- Right-hand side plate of a robot's neck base: it holds the neck servo and one end of the neck's pivot rod.
- Datum: the robot's back, directly below the servo's axis; x forward, y up.
- Servo axis at (0, 21), case forward. M2.5 lugs at (−3.5, 6), (−3.5, 36), (13, 6), (13, 36), (29.5, 6), (29.5, 36), (36, 12.5) and (36, 29.5). Boss 30.4 × 21.4 mm, from x = 0.3 to 30.7; disc 22 mm.
- Pivot rod at (72, 14), in a pressed-in bush, 8 mm outside, 3 mm long under its flange.
- A foot bracket lies against the outer face from x = −23 to 55, 7 mm high, with M2.5 threads at (−19, 3.5) and (51, 3.5).
- A moving arm passes 3.5 mm outside the lug faces.
- The servo crank's 6 mm pin crosses over the plate's top edge. With the neck fully raised, its middle comes down to (25.2, 45.2).
- Load at this end of the rod: up to 110 N at stall.
- Five a year.

The arm leaves 3.5 mm, so I use 3 mm plate, which also suits the bush, with every screw head countersunk flush. That keeps 0.5 mm of clearance.

The bracket covers the lower lugs. Four lugs above it, at (13, 36), (29.5, 36), (36, 29.5) and (36, 12.5), hold the servo. The two bracket screws go in from the inner face, where they miss the servo's case.

The outline follows its work: 41 mm high round the servo, which leaves 1.2 mm under the crank's pin with the neck fully raised (45.2 − 3 − 41), then sloping down to a rounded nose about the rod. A small window between servo and rod saves weight. The rod's 110 N on a 6 × 4 mm bush is under 5 MPa. Laser-cut 6061 needs no tooling for five a year, and only the 8 mm bush hole is reamed.

The part in build123d (millimetres):

```python
"""Right neck cheek. The origin is on the robot's back, 255 mm behind the brief's datum; x forward, y up, inner face at z = 0."""

import math
from functools import cache
from build123d import *

PLATE = 3  # links, cranks, cheeks and the head's floor
CLEAR = {2: 2.2, 2.5: 2.7, 3: 3.2, 4: 4.3, 5: 5.3}  # clearance holes by thread
SINK = {2.5: 5.6, 3: 6.72}  # ISO 10642 heads
SMALL = dict(nose=12, tail=38.6, half=17.8, boss=(31, 11), boss_z=17.75, horn_d=22, horn_z=(17.1, 20.5), circle=16, screw=2, flank=-22,
             lugs=[(x, s * y) for x, y in ((3.5, 15), (-13, 15), (-29.5, 15), (-36, 8.5)) for s in (1, -1)])  # Dynamixel MX-28 faces
BUSH_D = 8
NECK_SERVO = (255, 21)
NECK_ROD = (327, 14)
NECK_CHEEK = [(232, 0, 1), (322, 0, 4), (337, 9, 8), (334, 24, 8, -2.5), (292, 41, 10), (238, 41, 8), (232, 12, 8)]
NECK_CHEEK_WINDOW = [(298, 12, 3), (314, 14, 5), (313, 25, 5), (298, 32, 3)]
NECK_FOOT_X = 271
NECK_FOOT = (78, 17, 7)
NECK_CHEEK_SCREW = 35
NECK_CHEEK_SCREW_Z = 3.5
SIDES = (1, -1)


def polar(r, angle, about=(0, 0)):
    return about[0] + r * math.cos(math.radians(angle)), about[1] + r * math.sin(math.radians(angle))


def heading(a, b):
    return math.degrees(math.atan2(b[1] - a[1], b[0] - a[0]))


def turned(points, angle, origin=(0, 0)):
    return [polar(math.hypot(*p), heading((0, 0), p) + angle, origin) for p in points]


NECK_LUGS = [p for p in turned(SMALL["lugs"][2:], 180, NECK_SERVO) if p[1] > NECK_FOOT[2] + 3]
NECK_CHEEK_SCREWS = [(NECK_FOOT_X + s * NECK_CHEEK_SCREW, NECK_CHEEK_SCREW_Z) for s in SIDES]


def profile(corners):
    """An outline through corners (x, y, radius, bow): radius rounds the corner, bow bends the side that follows it to the left."""
    corners = [(*c, 0, 0)[:4] for c in corners]
    with BuildSketch() as shape:
        with BuildLine():
            for a, b in zip(corners, corners[1:] + corners[:1]):
                SagittaArc(a[:2], b[:2], a[3]) if a[3] else Line(a[:2], b[:2])
        make_face()
        for radius in sorted({c[2] for c in corners} - {0}):
            fillet([v for v in shape.vertices() if any(c[2] == radius and math.dist(c[:2], (v.X, v.Y)) < 1e-4 for c in corners)], radius)
    return shape.sketch


def servo_window(servo, play=0.0):
    """The opening for a servo's boss and horn. Without play it is 0.3 mm larger than the boss all round."""
    length, half = servo["boss"]
    with BuildSketch() as shape:
        with Locations((-length / 2, 0)):
            RectangleRounded(length - 2 * play, 2 * (half - play), 3 - play)
        Circle(servo["horn_d"] / 2 + 0.5 - play)
    return shape.sketch


def drill(points, d, z):
    with Locations(*[(x, y, z) for x, y in points]):
        Hole(d / 2)


def sink(points, thread, z, flip=False):
    with Locations(*[Location((x, y, z), (180 * flip, 0, 0)) for x, y in points]):
        CounterSinkHole(CLEAR[thread] / 2, SINK[thread] / 2, counter_sink_angle=90)


@cache
def make_right_neck_cheek():
    with BuildPart() as cheek:
        extrude(profile(NECK_CHEEK), PLATE)
        extrude(servo_window(SMALL).moved(Location(NECK_SERVO, 180)), PLATE, mode=Mode.SUBTRACT)
        extrude(profile(NECK_CHEEK_WINDOW), PLATE, mode=Mode.SUBTRACT)
        drill([NECK_ROD], BUSH_D, PLATE)
        sink(NECK_LUGS, 2.5, PLATE)
        sink(NECK_CHEEK_SCREWS, 2.5, 0, flip=True)
    return cheek.part


result = make_right_neck_cheek()
```
